The cart's front cabinet is a shell of 1.2 mm sheet, 919 high and open at the top and back. Something has to keep its head in shape and tie it to the lift mast inside.

Zero is the shell's nose, outside, on the centre line. In plan the shell is a bow of radius 600 over 24° each side, 7 of flat, 45° facets, 50 corners, and sides at x ±350; its rear flanges stand 248 back. The mast offers two flat lugs 7.5 below the shell's top edge. Each is 40 deep, reaches from x 215 to 252, and has an M5 thread at x 240, 155 back. The mast and its motor fill the middle out to x 215. The shell comes in from the front, slightly raised, and drops into place. Allow for 300 N when someone pushes the cart by its cabinet. We build 100 a year.

A push on the cabinet acts in the plane of this rib, so a flat plate is stiff the right way. I cut it by laser from 3 mm S235 and weld it inside the shell, before both are painted.

It follows the inside of the skin as a band about 25 mm wide, from one side round the nose to the other. That holds the bow, creases and corners to shape and leaves the middle open for the mast. It ends 243 mm back, ahead of the rear flanges.

The lugs lie well inboard of that band, so an ear 30 mm wide reaches in from each side to x 228. Each has a 5.5 mm hole at x 240, which leaves 12 mm from the hole's centre to the ear's end. The ears rest on top of the lugs, so the shell can drop into place, and two M5 screws from above then hold it.

Each ear ends at x 330, within the band. If it ran out to x 335, its front corner would stand 0.7 mm into the skin, where the facet meets the rounded corner. At x 330 that corner lies 2.8 mm inside the skin, so the rib fits the shell.

CAD program (CadQuery, mm):

```python
"""Shell head rib.

The origin is on the centre line, 445 behind the shell's nose, at the rib's underside; y points back.
"""

import math
import cadquery as cq

HALF = 350  # half the width
NOSE = -445
SKIN = 1.2
BOW_R, BOW_ANGLE, BOW_FLAT = 600, 24, 7  # the bowed front, and the flat between it and each crease
CREASE_R, FACET_ANGLE, CORNER_R = 5, 45, 50
CABINET_BACK = -195
RIB_T = 3
MAST_Y = -290
MAST_LUG_X = 240
SIDES = (-1, 1)
PASS = {3: 3.4, 4: 4.5, 5: 5.5, 6: 6.6, 8: 9}  # clearance holes


def sin(degrees):
    return math.sin(math.radians(degrees))


def cos(degrees):
    return math.cos(math.radians(degrees))


def both(*points):
    """The points, and their twins on the left."""
    return [(s * x, *rest) for s in SIDES for x, *rest in points]


def crease(inset=0.0):
    """Where the right crease lies, that far inside the skin."""
    r, flat = BOW_R - inset, max(BOW_FLAT - inset * math.tan(math.radians(FACET_ANGLE - BOW_ANGLE) / 2), 1)
    return r * sin(BOW_ANGLE) + flat * cos(BOW_ANGLE), NOSE + BOW_R - r * cos(BOW_ANGLE) + flat * sin(BOW_ANGLE)


def plan(inset, back):
    """A plate of the cabinet's outline from above, that far inside its skin, cut off at y = back."""
    x, y = crease(inset)
    side, r = HALF - inset, BOW_R - inset
    bow = (r * sin(BOW_ANGLE), NOSE + BOW_R - r * cos(BOW_ANGLE))
    front = (x, y)
    corner = (side, y + (side - x) * math.tan(math.radians(FACET_ANGLE)))
    right = [front, corner, (side, back)]
    plate = (
        cq.Workplane("XY")
        .moveTo(-bow[0], bow[1])
        .threePointArc((0, NOSE + inset), bow)
        .polyline(right + [(-px, py) for px, py in right[::-1]], includeCurrent=True)
        .close()
        .extrude(RIB_T)
    )
    for px, py, radius in both((*front, max(CREASE_R - inset, 1.5)), (*corner, CORNER_R - inset)):
        plate = plate.edges("|Z").edges(cq.selectors.NearestToPointSelector((px, py, RIB_T / 2))).fillet(radius)
    return plate


SHELL_BACK = CABINET_BACK - SKIN

# an ear ends within the band, its front corner clear of the skin
ear_start, ear_end = MAST_LUG_X - 12, HALF - 20
ear = (
    cq.Workplane("XY")
    .moveTo((ear_start + ear_end) / 2, MAST_Y)
    .rect(ear_end - ear_start, 30)
    .extrude(RIB_T)
    .edges("|Z and <X")
    .fillet(5)
)

result = (
    plan(SKIN, SHELL_BACK - 6)
    .cut(plan(26, 0))
    .union(ear)
    .union(ear.mirror("YZ"))
    .pushPoints(both((MAST_LUG_X, MAST_Y)))
    .circle(PASS[5] / 2)
    .cutBlind(RIB_T)
)
```
